This pinion joins two stages of a servo's gear train. It is pressed into a brass wheel from above and runs with it on a fixed pin. Heights are from the underside of the wheel's web.
- Pin: hardened steel, 1.5 mm, greased.
- Brass wheel: web 1.5 mm thick, bore 4.5 mm.
- Driven wheel: 34 teeth, module 0.4, 20°, shift -0.4, teeth thinned by 0.02 mm; 9.0 mm away, face from 1.9 to 3.9 mm. Backlash 0.04 mm.
- Fixed faces limit the pair at -0.05 and 4.3 mm; allow 0.2 mm end play.
- Load: 0.08 N·m at stall, 860 rpm.
- The shop can't lap bores under 3 mm.
- 100,000 a year.

Centres of 9.0 mm and a wheel of 6.8 mm pitch radius leave 2.2 mm, which is 11 teeth. They need a shift of at least 0.36 to escape undercutting; 0.4 also balances the wheel's -0.4.

A tooth carries 0.08 / 0.0022 = 36 N and meets the wheel about three times per turn of that wheel. The bore also rubs on a hard pin. So the pinion is 16MnCr5, hobbed and case-hardened. The bore is reamed to 1.52 mm before hardening, since it can't be lapped afterwards.

The whole pinion is 4.15 mm long, which leaves the 0.2 mm end play. Its lower 1.5 mm is turned down to a 4.56 mm stub. The tooth gaps run on through it, so it bites into the brass like a coarse knurl and needs no key. A narrow locking groove separates stub and teeth. The upper tooth ends have a 0.3 mm chamfer, because the driven wheel slides into mesh from above.

CAD program (CadQuery, mm):

```python
"""Pinion 2."""

import math
import cadquery as cq

# An involute toothing
MODULE, COUNT, SHIFT = 0.4, 11, 0.4
THINNING = 0.02  # taken off each tooth for backlash
PRESSURE = math.radians(20)
PITCH_R = MODULE * COUNT / 2
TIP_R = PITCH_R + MODULE * (1 + SHIFT)
ROOT_R = PITCH_R - MODULE * (1.25 - SHIFT)

PINION_2_Z, PINION_2_TOP = 29.45, 33.6
LENGTH = PINION_2_TOP - PINION_2_Z
HUB_ROOF = 1.5
STUB_2 = 4.5  # wheel bore for the pinion's toothed stub
STUB_PRESS, LOCK_GROOVE_W, LOCK_GROOVE_DEPTH = 0.06, 0.4, 0.15
BREAK, TOOTH_LEAD = 0.1, 0.3  # edge break; chamfer on teeth that slide into mesh
PIN_BORE = 1.52


def involute(angle):
    return math.tan(angle) - angle


def flank(r, side):
    """The point at radius r on one side of a tooth gap centred on +X."""
    base_r = PITCH_R * math.cos(PRESSURE)
    thickness = MODULE * (math.pi / 2 + 2 * SHIFT * math.tan(PRESSURE)) - THINNING
    half_tooth = thickness / (2 * PITCH_R) + involute(PRESSURE) - involute(math.acos(min(base_r / r, 1)))
    half_gap = math.pi / COUNT - half_tooth
    return r * math.cos(half_gap), side * r * math.sin(half_gap)


def tooth_gap():
    """One gap of the toothing, centred on +X."""
    low, high = ROOT_R + 0.15 * MODULE, TIP_R + 0.15 * MODULE
    radii = [low + (high - low) * k / 4 for k in range(5)]
    return (
        cq.Workplane("XY")
        .spline([flank(r, -1) for r in radii])
        .threePointArc((high + MODULE / 2, 0), flank(high, 1))
        .spline([flank(r, 1) for r in reversed(radii)])
        .threePointArc((ROOT_R, 0), flank(low, -1))
        .close()
        .extrude(LENGTH)
    )


def stub_outline():
    """Outside of a pinion from its stub end up: lead-in, stub, locking groove, teeth."""
    s = (STUB_2 + STUB_PRESS) / 2
    return [
        (s - BREAK, 0),
        (s, 2 * BREAK),
        (s, HUB_ROOF - LOCK_GROOVE_W),
        (s - LOCK_GROOVE_DEPTH, HUB_ROOF - LOCK_GROOVE_W),
        (s - LOCK_GROOVE_DEPTH, HUB_ROOF),
        (TIP_R, HUB_ROOF),
        (TIP_R, LENGTH - TOOTH_LEAD),
        (TIP_R - TOOTH_LEAD, LENGTH),
    ]


def bore_side():
    """The chamfered bore of a half section, from top to bottom."""
    r = PIN_BORE / 2
    return [(r + BREAK, LENGTH), (r, LENGTH - BREAK), (r, BREAK), (r + BREAK, 0)]


def stub_pinion():
    """The teeth run on through the turned-down stub, and bite into the wheel as a knurl does."""
    pinion = (
        cq.Workplane("XZ")
        .polyline(stub_outline() + bore_side())
        .close()
        .revolve(360, (0, 0, 0), (0, 1, 0))
    )
    gap = tooth_gap()
    for k in range(COUNT):  # a tooth on +X
        pinion = pinion.cut(gap.rotate((0, 0, 0), (0, 0, 1), (k + 0.5) * 360 / COUNT))
    return pinion


result = stub_pinion()
```
